An inspection quadcopter has a frame of two 2 mm plates, 30 mm apart. Each landing leg bolts under the lower plate, and its bending moment has to reach both plates. Two of these parts stand between the plates over each leg.

- Each plate has two 3.4 mm holes for this part, 16 mm apart across the aircraft; the upper pair stands straight over the lower.
- M3 screws come from below and above, and reach up to 6 mm past the plates' inner faces.
- In a 2 g landing each part carries about 5 N m, in the plane of its four screws. If one end of the landing gear touches first, up to 370 N of straight pull or push comes on top.
- The shell's inner wall is 14 mm outboard of the midpoint between the holes.
- Low mass matters.
- 600 are needed a year.

The moment acts as a pull and a push on screws 16 mm apart: 5,000 / 16 = about 310 N each. A landing on one end adds 370 / 2 = 185 N. That suits an M3 thread in aluminium, so the part is a flat 6061 block milled from plate and tapped from both edges.

It is 30 mm high to fill the gap, and 24 mm wide, which leaves 2.5 mm outside each thread and stays 2 mm off the shell. At 6 mm thick it has 1.5 mm of metal on either side of a thread. The threads are 8 mm deep, so a 6 mm screw end never bottoms.

A 10 mm hole through the middle saves 1.3 g. The threads lie to either side of it, so they don't meet it.

The part in CadQuery (millimetres):

```python
"""Leg rib. Flat: x across the aircraft, y up from the lower plate."""

import cadquery as cq

BAY_H = 30  # between the two frame plates
PITCH = {2: 0.4, 2.5: 0.45, 3: 0.5, 4: 0.7, 5: 0.8}
CORE = {2: 1.6, 2.5: 2.05, 3: 2.5, 4: 3.3, 5: 4.2}
POST_TAP = 8
RIB_PITCH = 16
RIB_W, RIB_T, RIB_HOLE = 24, 6, 10


def tapped(body, m, plane, depth):
    """A pair of blind threads, with the tap drill three pitches deeper."""
    points = [(-RIB_PITCH / 2, 0), (RIB_PITCH / 2, 0)]
    face = cq.Workplane(plane)
    body = body.copyWorkplane(face).pushPoints(points).hole(m, depth)
    return (
        body.copyWorkplane(face)
        .pushPoints(points)
        .hole(CORE[m], depth + 3 * PITCH[m])
    )


part = (
    cq.Workplane("XY", origin=(0, BAY_H / 2, 0))
    .box(RIB_W, BAY_H, RIB_T, centered=(True, True, False))
    .edges("|Z")
    .fillet(1)
    .faces(">Z")
    .workplane()
    .hole(RIB_HOLE)
)

lower = cq.Plane(origin=(0, 0, RIB_T / 2), xDir=(1, 0, 0), normal=(0, -1, 0))
upper = cq.Plane(origin=(0, BAY_H, RIB_T / 2), xDir=(1, 0, 0), normal=(0, 1, 0))
part = tapped(part, 3, lower, POST_TAP)
part = tapped(part, 3, upper, POST_TAP)

result = part
```
